Carers lift our 22 kg robot by an arch over its tray. This part lines the opening under the arch, where the hand goes. Datum: floor and vertical axis; y to the back, mm.

- Front cover, y −45: opening, less its play, through x ±131 at height 700, ±125 at 732, ±111 at 761, ±90 at 779, ±55 at 790, top 793.
- Rear cover, y 45: likewise ±114 at 700, ±110 at 728, ±100 at 750, ±82 at 766, ±51 at 777, top 780.
- Tray: decks 697 high ahead of y 24 and 710 behind it. The part is sealed to them.
- Steel arch: flat underside at 786, y 2 to 34, x ±60. Four screw heads, 7.6 across, hang 2.2 below it at x ±17, y 12 and 27.

It arrives with the tray, from the front. The hand pulls up with 216 N over about 90 mm. Drinks get spilt here. 2,000 a year.

The skin alone should not carry the robot, so the hand's pull has to reach the steel. Six ribs on top of the liner, 17 mm apart, span 85 mm, about a hand's width. The arch's screw heads pass between them. Under the arch their tops lie at most 0.35 mm below the steel, and the skin closes that gap at the first pull. Over some 290 mm² of rib, 216 N is under 1 MPa.

The part is a tunnel with a 2.5 mm wall, 2.2 mm in the flare at its front, moulded in PC-ABS. The covers' openings already make it wider at the front, so it draws along its depth and the core leaves through the front. The ribs thin toward the back for the same reason. Their rear ends slope down as ramps, so they slide under the arch as the tray goes in.

The feet follow the step between the decks, with 0.1 mm left for adhesive that also seals out spills.

The robot's weight presses the tunnel's inner end edges into the carer's hand. If one edge takes it all, 216 N over 90 mm is 2.4 N on each millimetre, and a square edge would bear on a mere line. So both are rounded to 1.5 mm, which leaves about 0.8 mm of the wall's end flat at the rear, and more at the front. The rear rounding widens toward the back and would trap the core, so the mould's rear half shapes it. The line where that half meets the core is kept free of flash, as the hand lies on it.

The model, in build123d:

```python
"""Arch liner. Its feet stand on the tray's decks, bonded and sealed all along."""

import math
from build123d import *

THIN = 2.5
DRAFT = math.tan(math.radians(1))
BOND = 0.1
BASE_R = 210
FACE_Y = 45
TRAY_Z = 697
SHELF_Z = 710
POCKET_Z = 680
POCKET_BACK = 24
LINER_FRONT = [(132, POCKET_Z), (131, 700), (125, 732), (111, 761), (90, 779), (55, 790), (0, 793)]  # right half, outside
LINER_WAIST = [(124, POCKET_Z), (123, 700), (117, 730), (104, 754), (85, 769), (52, 779), (0, 782)]
LINER_REAR = [(115, POCKET_Z), (114, 700), (110, 728), (100, 750), (82, 766), (51, 777), (0, 780)]
LINER_WAIST_Y = -25
LINER_RIBS, LINER_RIB_PITCH = 6, 17  # they pass the carrying hand's load to the arch frame
GRIP_R = 1.5  # rounds the tunnel's inner edge at each end, for the carrying hand
CROSS_Z = 666
ARCH_T, ARCH_Y, ARCH_TOP = 4, (2, 34), 790


def both_sides(half):
    """A right half that ends on the centre line, and its mirror image."""
    return half + [(-x, y) for x, y in reversed(half) if x]


def inward(points, by, closed=False):
    """The points of a curve, moved to its left."""
    curve = Edge.make_spline([Vector(p) for p in points], periodic=closed)
    ways = [curve.tangent_at(Vector(p)) for p in points]
    return [(x - by * way.Y, y + by * way.X) for (x, y), way in zip(points, ways)]


def arch_outline(half, y, inset=0, bottom=POCKET_Z):
    """The arch's opening across the body at y."""
    right, *crown, left = inward(both_sides(half), inset)
    line = [(right[0], POCKET_Z), *crown, (left[0], POCKET_Z)]
    with BuildSketch(Plane.XZ.offset(-y)) as outline:
        with BuildLine():
            Spline(*line)
            Line(line[-1], line[0])
        make_face()
        if bottom > POCKET_Z:
            with Locations((0, bottom)):
                Rectangle(2 * BASE_R, BASE_R, align=(Align.CENTER, Align.MIN), mode=Mode.INTERSECT)
    return outline.sketch


def liner_form(inset):
    """The tunnel under the arch: it flares toward the front."""
    with BuildPart() as form:
        loft([arch_outline(half, y, inset) for half, y in ((LINER_FRONT, -FACE_Y), (LINER_WAIST, LINER_WAIST_Y), (LINER_REAR, FACE_Y))], ruled=True)
    return form.part


def pocket_lean(z):
    return (SHELF_Z - z) * 2 * DRAFT


def under_decks(drop, back):
    """All that lies so far under the tray's two decks and so far behind the riser between them."""
    low, high = TRAY_Z - drop, SHELF_Z - drop
    with BuildPart() as below:
        with BuildSketch(Plane.YZ):
            Polygon((-120, CROSS_Z), (100, CROSS_Z), (100, high), *[(POCKET_BACK - pocket_lean(z) + back, z) for z in (high, low)], (-120, low), align=None)
        extrude(amount=BASE_R, both=True)
    return below.part


with BuildPart() as rib:  # it ends in a ramp, to slide under the arch frame
    for y, width, top in ((-40, 2.6, 0.4), (ARCH_Y[1], 1.2, -0.35), (42, 1, -9)):
        with BuildSketch(Plane.XZ.offset(-y)):
            with Locations((0, ARCH_TOP - ARCH_T + top)):
                Rectangle(width, 20, align=(Align.CENTER, Align.MAX))
    loft(ruled=True)
with BuildPart() as liner:
    add(liner_form(0))
    with GridLocations(LINER_RIB_PITCH, 0, LINER_RIBS, 1):
        add(rib.part)
    add(liner_form(THIN), mode=Mode.SUBTRACT)
    add(under_decks(-BOND, -BOND), mode=Mode.SUBTRACT)
    ends = liner.faces().sort_by(Axis.Y)
    fillet([end.edges().sort_by(SortBy.LENGTH)[-2] for end in (ends[0], ends[-1])], GRIP_R)  # the longest edge is the outer one, the next the inner

result = liner.part
```
